Behind its scrub roller a cleaning robot sucks dirty water off the floor between two curved rubber blades, and this part holds the blades and leads the water to the hose. The datum is the floor point on the centre line below the hose. The blades are 2 mm thick and 20 mm high, stand on the floor and end 176 mm to each side. The front one crosses the centre line 17 mm ahead of the datum with a radius of 685 mm, the rear one 17 mm behind it with a radius of 324 mm; both ends sweep forward. Staff change them by hand. A steel bar lies on top, 23 mm up, with M4 screws 100 mm to each side and 11.5 mm ahead. The hose has a rubber cuff of 28.4 mm bore and draws 15 litres of air a second. Springs press the squeegee down with 23 N. 2,000 a year.

This is a curved, wet piece with two grooves and a spout, so I mould it in ABS. Its underside is 12 mm above the floor. Between the blades that leaves a chamber 12 × 32 mm at the middle, where half the air from each side moves at about 20 m/s. The 25 mm throat takes all of it at 30 m/s.

The grooves are 8 mm deep, 1.82 mm wide at the mouth and 1.66 at the bottom. They grip a 2 mm blade without fasteners, and it pulls out by hand. They run out through both ends of the 356 mm body.

A pocket from above leaves a 2.5 mm floor and keeps the walls even. It stops 16 mm short of each end, where the grooves close on each other. The spout is 29 mm outside at its top, so the cuff stretches over it. Two bosses take M4 inserts for the bar's screws.

The model, in build123d:

```python
"""Squeegee channel. X across, y backward, z up from the floor; the datum below the hose is at (0, 173, 0)."""

import math
from build123d import *

THIN = 2.5
DRAFT, SHUT_OFF = 1, 3  # upright moulded walls lean by the first, and edges where the mould's halves shut on each other by the second
ROOT_R = 0.8
SQUEEGEE_HALF = 176
SQUEEGEE_Z = (12, 23)
BLADE_H = 20
FRONT_ARC, REAR_ARC, APEX = (156, 685), (190, 324), (0, 173)  # its blades: y on the centre line, radius. They close toward the ends and lead the water to APEX
SIDES = (1, -1)  # left, right


def both(points):
    return [(s * x, *rest) for s in SIDES for x, *rest in points]


THUMB_HOLES = both([(100, 161.5)])


def rounded(w, l, r, z=0.0, x=0.0, y=0.0):
    wire = Wire.make_rect(w, l)
    return Pos(x, y, z) * wire.fillet_2d(r, wire.vertices())


def tapered(w, l, r, z0, z1, x=0.0, y=0.0, draft=DRAFT):
    """A block with round corners, w by l at z0, that narrows toward z1."""
    less = abs(z1 - z0) * math.tan(math.radians(draft))
    return Solid.make_loft([rounded(w, l, r, z0, x, y), rounded(w - 2 * less, l - 2 * less, r - less, z1, x, y)], ruled=True)


def outline(points):
    """A face from corners (u, v) or (u, v, radius)."""
    wire = Wire.make_polygon([(p[0], p[1], 0) for p in points])
    face = Face(wire)
    for p in points:
        if len(p) > 2:
            face = face.fillet_2d(p[2], [min(face.vertices(), key=lambda v: math.dist((v.X, v.Y), p[:2]))])
    return face


def turned(points):
    """The solid of revolution about z of corners (r, z)."""
    return Solid.revolve(Plane.XZ * outline(points), 360, Axis.Z)


def level_edges(shape, *heights):
    return [e for e in shape.edges() if any(abs((e @ 0).Z - z) + abs((e @ 0.5).Z - z) < 0.01 for z in heights)]


def bore(places, d, depth, above=1.0):
    add([p * Solid.make_cylinder(d / 2, depth + above, Plane((0, 0, -depth))) for p in places], mode=Mode.SUBTRACT)


def through(points, d, z=0.0, depth=50):
    """Holes down from height z, at (x, y)."""
    bore([Pos(x, y, z) for x, y in points], d, depth, above=0)


SUCTION_D = 25
CUFF_Z = 40
THROAT_WALL = 2
GROOVE_WALL = 3
INSERT = (5, 6)


def arc_band(arc, inner, outer, z0, z1, lean=0.0):
    """A ring along a blade's arc, between two offsets from it. It narrows by lean a side from z0 to z1."""
    apex, r = arc
    return Pos(0, apex - r) * Rot(0, 0, -90) * turned([(r + inner, z0), (r + outer, z0), (r + outer - lean, z1), (r + inner + lean, z1)])


def crescent(grown, half, z0, z1):
    """The room between the two blades, grown. It narrows from z0 to z1."""
    lean = abs(z1 - z0) * math.tan(math.radians(DRAFT))
    return arc_band(FRONT_ARC, -grown, 60, z0, z1, lean) & arc_band(REAR_ARC, -60, grown, z0, z1, lean) & tapered(2 * half, 200, 5, z0, z1, *APEX, SHUT_OFF)


def squeegee_pocket(wall=0.0):
    low, top = SQUEEGEE_Z
    return crescent(wall - GROOVE_WALL - 0.2, SQUEEGEE_HALF - 14, top + 1, low + THIN - wall)


(low, top), r = SQUEEGEE_Z, SUCTION_D / 2
with BuildPart() as channel:
    add(crescent(GROOVE_WALL + 0.2, SQUEEGEE_HALF + 2, low, top))
    add(squeegee_pocket(), mode=Mode.SUBTRACT)
    add(Pos(*APEX) * turned([(0, low + 1), (r + THROAT_WALL + 0.3, low + 1), (r + THROAT_WALL, CUFF_Z), (0, CUFF_Z)]))
    add([Pos(x, y) * turned([(0, low + 1), (4.8, low + 1), (4.6, top), (0, top)]) for x, y in THUMB_HOLES])
    add([arc_band(arc, -0.92, 0.92, low - 1, BLADE_H, 0.09) for arc in (FRONT_ARC, REAR_ARC)], mode=Mode.SUBTRACT)  # the blades are pressed in, and pull out by hand
    add(Pos(*APEX) * turned([(0, low - 1), (r + 2.5, low - 1), (r + 0.3, low + 2), (r, CUFF_Z + 1), (0, CUFF_Z + 1)]), mode=Mode.SUBTRACT)
    chamfer(level_edges(channel, low + THIN), ROOT_R)
    through(THUMB_HOLES, INSERT[0], top, INSERT[1] + 2)

result = channel.part
```
